This panel closes the rear of a walking robot's body and carries its power switch and charging socket. Positions are from the middle of its outer face, seen from inside the body, x to the right.

- It stands between two plates whose facing surfaces are 37 mm apart. Two M2.5 screws through each plate hold it, at x ±15 mm and 11.5 mm in from the outer face. There is no access inside for a spanner.
- Switch at x −10 mm: snap-in body 19 × 12.7 mm, bezel 21 × 15 mm.
- Charging socket at x +14 mm: M8 thread, 10 mm head outside, 13 mm nut inside.
- A finger presses the switch with up to 20 N.
- One per robot, 1,000 a year, used indoors.

A flat face for the switch and a captive thread at each plate lead to a channel, laser-cut from 1.5 mm aluminium 5052 and folded. The face is 52 mm long; the flanges run 16.3 mm in and hold two pressed-in nuts each, in 4.2 mm holes.

The switch snaps into a 19.2 × 12.9 mm opening, 0.2 mm over its body, so that it doesn't rattle when pressed. The socket is clamped by its own nut and can have more play: an 8.5 mm hole for the M8 thread. About 10 mm of sheet stays between the two openings, and the bezel and the socket's head sit side by side without touching.

The 20 N push goes through the face into both flanges, and so into both plates.

The model, in FreeCAD:

```python
"""Tail panel."""

import FreeCAD as App
import Part
from FreeCAD import Vector
import math

T, BEND_R = 1.5, 1.5
BEND_OUT = BEND_R + T
TAB_R = 4
CLINCH_HOLE = 4.2
LOOSE, SNUG = 0.5, 0.2  # play of an opening round a bought part
SERVO_HALF = 18.5
END_PANEL_W, END_SCREW_PITCH, END_SCREW_IN = 52, 30, 11.5
FLANGE_PAST_SCREW = 4.8
SWITCH_X, SWITCH_BODY, JACK_X, JACK_D = -10, (19, 12.7), 14, 8  # rocker switch and M8 socket


def bend(x, side, r):
    """The arc of a bend at x, from the panel to the flange on that side."""
    flat, mid = SERVO_HALF - BEND_OUT, r * math.sqrt(0.5)
    return Part.Arc(
        Vector(x, side * flat, BEND_OUT - r),
        Vector(x, side * (flat + mid), BEND_OUT - mid),
        Vector(x, side * (flat + r), BEND_OUT),
    ).toShape()


def channel(length, screw_pitch, screw_in):
    """A panel between deck and belly: its face on z = 0, and a flange for each plate with two clinch-nut holes."""
    flat = SERVO_HALF - BEND_OUT
    inner = SERVO_HALF - T
    top = screw_in + FLANGE_PAST_SCREW
    x = -length / 2

    right = Part.makePolygon([
        Vector(x, SERVO_HALF, BEND_OUT),
        Vector(x, SERVO_HALF, top),
        Vector(x, inner, top),
        Vector(x, inner, BEND_OUT),
    ])
    left = Part.makePolygon([
        Vector(x, -inner, BEND_OUT),
        Vector(x, -inner, top),
        Vector(x, -SERVO_HALF, top),
        Vector(x, -SERVO_HALF, BEND_OUT),
    ])
    section = Part.Wire([
        Part.makeLine(Vector(x, -flat, 0), Vector(x, flat, 0)),
        bend(x, 1, BEND_OUT),
        *right.Edges,
        bend(x, 1, BEND_R),
        Part.makeLine(Vector(x, flat, T), Vector(x, -flat, T)),
        bend(x, -1, BEND_R),
        *left.Edges,
        bend(x, -1, BEND_OUT),
    ])
    panel = Part.Face(section).extrude(Vector(length, 0, 0))

    # upper corners of the flanges
    corners = [e for e in panel.Edges
               if e.CenterOfMass.z > top - 0.01 and abs(e.CenterOfMass.x) > length / 2 - 0.01]
    panel = panel.makeFillet(TAB_R, corners)

    holes = [Part.makeCylinder(CLINCH_HOLE / 2, 2 * SERVO_HALF + 2,
                               Vector(hole_x, -SERVO_HALF - 1, screw_in), Vector(0, 1, 0))
             for hole_x in (-screw_pitch / 2, screw_pitch / 2)]
    return panel.cut(holes)


panel = channel(END_PANEL_W, END_SCREW_PITCH, END_SCREW_IN)

switch_l, switch_w = SWITCH_BODY[0] + SNUG, SWITCH_BODY[1] + SNUG
switch = Part.makeBox(switch_l, switch_w, T + 2, Vector(SWITCH_X - switch_l / 2, -switch_w / 2, -1))
jack = Part.makeCylinder((JACK_D + LOOSE) / 2, T + 2, Vector(JACK_X, 0, -1))

result = panel.cut([switch, jack])
Part.show(result)
```
